On a vest that steadies a tool mast, each shoulder strap must be drawn down and in toward the wearer's flank. We need the strap that does it, 300 a year.

Take the centre of a plastic loop on the flank as datum. It lies 150 mm from the wearer's middle, and the inner face of the webbing there 147 mm.
- The loop has two upright bars, 3.2 mm thick and 9 mm apart, with 26 mm of clear length. This part uses the front one.
- The shoulder strap's face lies 204 mm ahead of the datum; the seam on it is level with the datum, where the shoulder strap reaches from 90 to 137 mm from the wearer's middle.
- A three-bar slide for 25 mm webbing, 20 mm long, sits 30 mm ahead of the datum and passes 3.2 mm.
- The wearer tightens it with one hand, and must be able to let it out by 60 mm.
- The pull stays under 80 N.
- It lies against clothing round the ribs, in rain and dust.

This strap has to follow the ribs, pass a loop and still leave something to pull. Woven webbing, 25 x 1.5 mm, fits the loop and goes double through the slide. Under 80 N it sees 2.1 N/mm².

The strip is laser-cut, about 372 mm long. From its seam on the shoulder strap it turns the corner of the chest, runs back and down along the flank and rounds the loop's front bar. It then returns forward as a 110 mm tail, so the wearer tightens it by pulling forward, where the hand reaches easily. The slide needs the first 35 mm or so ahead of the bar, which leaves about 80 mm to let out against the 60 asked for. The strap is one plain strip, so a worn one is unpicked at one seam and replaced.

A level strap would draw the shoulder strap back and in, but not down. So the designer of the loop's tab is asked to set the loop 40 mm below the datum, and this strap is drawn to it: about 14 N of an 80 N pull then acts downward. The loop and the seam are turned 10 degrees, square to the strap's line; round an upright bar the tail would fold away from the strap and miss the slide. The tab must run on in the same line, or the pull would lift the loop again. That brings the tab's seam on the vest's back, and the recess for it in the padding, down by about 55 mm. The back panel has no room for it any lower.

The strip starts 96 mm from the wearer's middle. From 86 mm its end would overhang the shoulder strap's inner edge by 4 mm or more and couldn't be sewn down there.

The part in build123d (millimetres):

```python
"""Side strap, for the wearer's left. The origin is on the wearer's middle: X points to the left, Y to the rear and Z up. The datum is at (150.1, 70, 0), and the loop's centre sits 40 below it."""

from dataclasses import dataclass
from math import atan2, cos, degrees, radians, sin, tan
from build123d import *

CLOTH = 1
WEBBING = 1.5
TAPE = 0.5
WEB_NARROW = 25
BAR_R = 1.6
LOOP_BARS = 4.5
PLIES = 2 * WEBBING + 0.2
FOLD_NECK = 6
SIDE_TAIL = 110
PAD_FOAM = 8
PAD_T = PAD_FOAM + CLOTH
CHEST_Y = -125
FLANK_X = 147
FLANK_LOOP = 70
LOOP_DROP = 40  # the loop sits this far below the seam, so that the strap pulls down
SEAM_X = (96, 137)  # where the strap is sewn down, inside the shoulder strap's edges


class Course:
    """The line that a sheet follows, seen along Z: straights (a length) and arcs (radius, degrees, + to the left). The sheet lies on its right."""

    def __init__(self, start, heading, *legs):
        self.steps, self.legs, self.length = legs, [], 0
        frame = Pos(*start) * Rot(0, 0, heading)
        for leg in legs:
            run, turn = (leg[0] * radians(abs(leg[1])), radians(leg[1])) if isinstance(leg, tuple) else (leg, 0)
            self.legs.append((self.length, run, turn, frame))
            self.length += run
            frame = self.frame(self.length)

    @classmethod
    def leaving(cls, frame, *legs):
        """A course that sets out from frame along its X."""
        along = frame.x_axis.direction
        return cls((frame.position.X, frame.position.Y), degrees(atan2(along.Y, along.X)), *legs)

    @classmethod
    def through(cls, *corners):
        """A course through corners (x, y, radius)."""
        runs = [Vector(*b[:2]) - Vector(*a[:2]) for a, b in zip(corners, corners[1:])]
        legs, used = [], 0
        for a, b, (_, _, radius) in zip(runs, runs[1:], corners[1:]):
            turn = atan2(a.cross(b).Z, a.dot(b))
            legs += [a.length - used - radius * tan(abs(turn) / 2), (radius, degrees(turn))]
            used = radius * tan(abs(turn) / 2)
        return cls(corners[0][:2], degrees(atan2(runs[0].Y, runs[0].X)), *legs, runs[-1].length - used)

    def frame(self, s, lift=0, z=0):
        """The place s along the line and lift to its right: X runs on, -Y points out of the sheet."""
        begin, run, turn, frame = next((leg for leg in reversed(self.legs) if leg[0] <= s), self.legs[0])
        part = min(max(s - begin, 0), run)
        a = turn * part / run
        step = Pos(run / turn * sin(a), run / turn * (1 - cos(a))) if turn else Pos(part, 0)
        return frame * step * Rot(0, 0, degrees(a)) * Pos(s - begin - part, -lift, z)

    def seat(self, s, lift=0, z=0):
        """The same place with Z out of the sheet, for a rivet or buckle."""
        return self.frame(s, lift, z) * Rot(90, 0, 0)

    def part(self, first, last):
        """The stretch of the line between first and last."""
        parts = [(min(begin + run, last) - max(begin, first), run, turn) for begin, run, turn, _ in self.legs]
        return Course.leaving(self.frame(first), *[(abs(run / turn), degrees(turn) * part / run) if turn else part for part, run, turn in parts if part > 0.01])

    def back(self, first, last, lift):
        """The legs that lead back from last to first, lift to the right of the line."""
        parts = [(min(begin + run, last) - max(begin, first), run, turn) for begin, run, turn, _ in reversed(self.legs)]
        return [(abs(run / turn + lift), -degrees(turn) * part / run) if turn else part for part, run, turn in parts if part > 0.01]


@dataclass(frozen=True)
class Sheet:
    """A flat blank laid along a course. outline: a width, or corners (along the course, z, radius). holes: (along, z, diameter). hem: only the border that binding of that width takes up."""
    course: Course
    thick: float
    outline: object
    lift: float = 0
    holes: tuple = ()
    windows: tuple = ()
    hem: float = 0

    def zones(self):
        """For each leg of the course: its start and length in the blank, its inner radius and k factor."""
        x, found = 0, []
        for _, run, turn, _ in self.course.legs:
            radius = run / turn + self.lift if turn > 0 else -run / turn - self.lift - self.thick if turn else 0
            k = 0.38 if radius < 1.01 * self.thick else 0.43 if radius < 3.01 * self.thick else 0.5
            found.append((x, abs(turn) * (radius + k * self.thick) or run, radius, k))
            x += found[-1][1]
        return found

    def unrolled(self, s):
        pairs = list(zip(self.course.legs, self.zones()))
        leg, zone = next((p for p in reversed(pairs) if p[0][0] <= s), pairs[0])
        return zone[0] + (s - leg[0]) * zone[1] / leg[1]

    def blank(self):
        corners = self.outline if isinstance(self.outline, tuple) else patch(0, self.course.length, self.outline)
        with BuildSketch() as flat:
            face = rounded([(self.unrolled(s), z, r) for s, z, r in corners])
            add(Face(face.outer_wire().offset_2d(TAPE)) if self.hem else face)
            if self.hem:
                add(Face(face.outer_wire().offset_2d(-self.hem)), mode=Mode.SUBTRACT)
                with Locations(flat.edges().filter_by(GeomType.LINE).sort_by(Axis.X)[-1] @ 0.5):
                    Rectangle(3 * self.hem, 0.6, mode=Mode.SUBTRACT)  # where the two ends of the binding meet
            for window in self.windows:
                add(rounded([(self.unrolled(s), z, r) for s, z, r in window]), mode=Mode.SUBTRACT)
            for s, z, d in self.holes:
                with Locations((self.unrolled(s), z)):
                    Circle(d / 2, mode=Mode.SUBTRACT)
        return flat.face()

    def cut_faces(self, wire):
        """The faces that one cut of the blank becomes, square to the sheet all along."""
        pairs, edges = list(zip(self.course.legs, self.zones())), wire.edges()
        step = min([5, *(radius / 2 for (_, _, turn, _), (_, _, radius, _) in pairs if turn)])
        for edge in edges if len(edges) > 1 else (edges[0].trim(0, 0.5), edges[0].trim(0.5, 1)):
            count = 12 + int(edge.length / step)
            inner, outer, touched = [], [], set()
            for point in edge.positions([i / count for i in range(count + 1)]):
                (begin, run, turn, _), (x, span, _, _) = next((p for p in reversed(pairs) if p[1][0] <= point.X), pairs[0])
                seat = self.course.frame(begin + (point.X - x) * run / span, self.lift - 0.5, point.Y)
                inner.append(seat.position)
                outer.append(seat.position - seat.y_axis.direction * (self.thick + 1))
                touched.add(begin)
            if turn or len(touched) > 1:
                rails = [Edge.make_spline(rail, parameters=list(range(count + 1))) for rail in (inner, outer)]
                level = edge.bounding_box().size.Y < 1e-4
                yield Face(Wire([*rails, *(Edge.make_line(inner[i], outer[i]) for i in (0, -1))])) if level else Face.make_surface_from_curves(*rails)
            else:
                yield Face.extrude(self.course.seat(begin, self.lift - 0.5) * Pos(-x, 0) * edge, outer[0] - inner[0])

    def formed(self):
        plain = not isinstance(self.outline, tuple)
        stations = [leg[0] for leg in self.course.legs] + [self.course.length]
        if not plain:
            first, last = min(c[0] for c in self.outline) - 5, max(c[0] for c in self.outline) + 5
            stations = [first, *(s for s in stations if first + 0.1 < s < last - 0.1), last]
        with BuildPart() as sheet:
            with BuildSketch():
                with BuildLine():
                    for lift in (self.lift, self.lift + self.thick):
                        for a, b in zip(stations, stations[1:]):
                            p, q, r = (self.course.frame(s, lift).position for s in (a, (a + b) / 2, b))
                            ThreePointArc(p, q, r) if ((p + r) / 2 - q).length > 1e-6 else Line(p, r)
                    for s in (stations[0], stations[-1]):
                        Line(self.course.frame(s, self.lift).position, self.course.frame(s, self.lift + self.thick).position)
                make_face()
            extrude(amount=self.outline / 2 if plain else max(abs(c[1]) for c in self.outline) + 5, both=True)
        solid, blank = sheet.solid(), self.blank()
        for wire in blank.inner_wires() if plain else [blank.outer_wire(), *blank.inner_wires()]:
            halves = solid.split(Shell(list(self.cut_faces(wire))), Keep.ALL)
            solid = (min if wire.is_same(blank.outer_wire()) else max)(halves, key=lambda half: half.bounding_box().size.Z)
        return solid


def rounded(corners):
    """A face through corners (x, y, radius)."""
    edges, ends = [], []
    for before, (x, y, r), after in zip([corners[-1], *corners], corners, [*corners[1:], corners[0]]):
        p = Vector(x, y)
        u, v = (Vector(*before[:2]) - p).normalized(), (Vector(*after[:2]) - p).normalized()
        half = radians(u.get_angle(v)) / 2
        ends.append((p + u * (r / tan(half)), p + v * (r / tan(half))))
        if r:
            edges.append(Edge.make_three_point_arc(ends[-1][0], p + (u + v).normalized() * (r / sin(half) - r), ends[-1][1]))
    edges += [Edge.make_line(a[1], b[0]) for a, b in zip(ends, ends[1:] + ends[:1]) if (a[1] - b[0]).length > 1e-4]
    face = Face(Wire(edges))
    return face if face.normal_at().Z > 0 else -face


def patch(first, last, width, radius=0):
    """The corners of a strip from first to last along a course."""
    return ((first, -width / 2, radius), (last, -width / 2, radius), (last, width / 2, radius), (first, width / 2, radius))


def fold(straight, radius, flat, thick, plies):
    """Webbing turns round a bar and comes down on itself: how far from the bar it lands, and its legs. A flat bar has a width."""
    neck, outer = straight if straight < 2 * FOLD_NECK else FOLD_NECK * thick / WEBBING, radius + thick
    angle = 2 * degrees(atan2(2 * outer - plies, neck))
    turn = [(outer, -180), flat, (outer, -angle)] if flat else [(outer, -180 - angle)]
    return neck + flat, [*turn, (neck / sin(radians(angle)) - outer, angle)]


def threaded(course, first_tail, last_tail, bar=(BAR_R, 0), thick=WEBBING, plies=(PLIES, PLIES)):
    """The course of webbing whose ends pass round the bars of a buckle or loop, and lie back on it as tails."""
    start, legs = course.frame(0), list(course.steps)
    if first_tail:
        neck, turn = fold(course.steps[0], *bar, thick, plies[0])
        start, legs = course.frame(neck + first_tail, plies[0]) * Rot(0, 0, 180), course.back(neck, neck + first_tail, plies[0]) + turn[::-1] + legs
    if last_tail:
        neck, turn = fold(course.steps[-1], *bar, thick, plies[1])
        legs += turn + course.back(course.length - neck - last_tail, course.length - neck, plies[1])
    return Course.leaving(start, *legs)


SIDE_LINE = Course.through((SEAM_X[0], CHEST_Y - PAD_T, 0), (FLANK_X - 6, CHEST_Y - PAD_T, 6), (FLANK_X, -60, 100), (FLANK_X, FLANK_LOOP - LOOP_BARS, 0))  # in plan
LOOP_AT = SIDE_LINE.length + LOOP_BARS
SLOPE = atan2(LOOP_DROP, LOOP_AT - (SEAM_X[1] - SEAM_X[0]) / 2)  # from the middle of the seam down to the loop
DOUBLED = FOLD_NECK + SIDE_TAIL + 2  # the stretch ahead of the bar that the tail lies on; all of it is flat on the flank


def strap_edges(ahead):
    """The strap's lower and upper edge, at a distance ahead of the loop's centre along the slope."""
    return tuple((LOOP_AT - ahead * cos(SLOPE) + up * sin(SLOPE), ahead * sin(SLOPE) - LOOP_DROP + up * cos(SLOPE), 0) for up in (-WEB_NARROW / 2, WEB_NARROW / 2))


SIDE_RUN = Sheet(SIDE_LINE, WEBBING, strap_edges(DOUBLED + LOOP_BARS) + strap_edges(LOOP_AT / cos(SLOPE))[::-1])  # slopes round the corner of the chest
SIDE_END = Sheet(threaded(SIDE_LINE.part(SIDE_LINE.length - DOUBLED, SIDE_LINE.length), 0, SIDE_TAIL), WEBBING, WEB_NARROW)  # turned with the loop, so that the tail lies on the strap

with BuildPart() as side_strap:
    add(SIDE_RUN.formed())
    add(Pos(0, FLANK_LOOP, -LOOP_DROP) * Rot(-degrees(SLOPE), 0, 0) * Pos(0, -FLANK_LOOP, 0) * SIDE_END.formed())

result = side_strap.part
```
